When somebody turns a motorised instrument by hand, its worm wheel slips between two friction washers. The part wanted here presses the upper washer, and must not turn with the wheel. It slides onto an 18 mm spindle that has a flat 7.8 mm from the axis. Below it lies a cork washer, 21 to 32 mm in diameter, in a round recess of the wheel 54 mm wide. Above it a wave spring, 20 to 28 mm in diameter, presses with 40 N, and has to follow the cork as it settles. The clutch slips at 0.4 N m, half of it on this face. The place is dry and closed. Yearly need: 2,000.

It is a flat disc with a keyed hole, so it is laser-cut from 2 mm stainless steel 304 sheet.

The disc is 33 mm across. It covers the whole 32 mm washer with 0.5 mm to spare, and stays well clear of the recess's wall. The spring presses almost straight above the cork, so 2 mm is stiff enough to spread 40 N evenly.

The hole matters most. It must slide, or the spring can't follow the cork. But a loose key would let the plate rock each time the drive reverses. The D-hole is therefore broached after cutting, to 18.02 mm with its flat at 7.81 mm, which keeps the free turn to a few tenths of a degree. The flat's edge is 4.5 mm from its middle, so 0.2 N m presses there with about 45 N, which the steel takes easily.

The part in CadQuery (millimetres):

```python
"""Pan clutch plate."""

import math

import cadquery as cq

SPINDLE_NECK = 18
SPINDLE_FLAT = 7.8
CLUTCH_PLATE_T = 2
KEYED_PLAY = 0.02  # of the broached D-holes that slide on their shafts
LOCK_NUT_AF = 32


def keyed_hole(shaft, flat, play):
    r = (shaft + play) / 2
    x = flat + play / 2
    y = math.sqrt(r**2 - x**2)
    return (
        cq.Workplane("XY")
        .moveTo(x, -y)
        .lineTo(x, y)
        .threePointArc((-r, 0), (x, -y))
        .close()
        .extrude(CLUTCH_PLATE_T)
    )


d = LOCK_NUT_AF + 1

plate = (
    cq.Workplane("XY")
    .circle(d / 2)
    .extrude(CLUTCH_PLATE_T)
    .cut(keyed_hole(SPINDLE_NECK, SPINDLE_FLAT, KEYED_PLAY))
)

result = plate
```
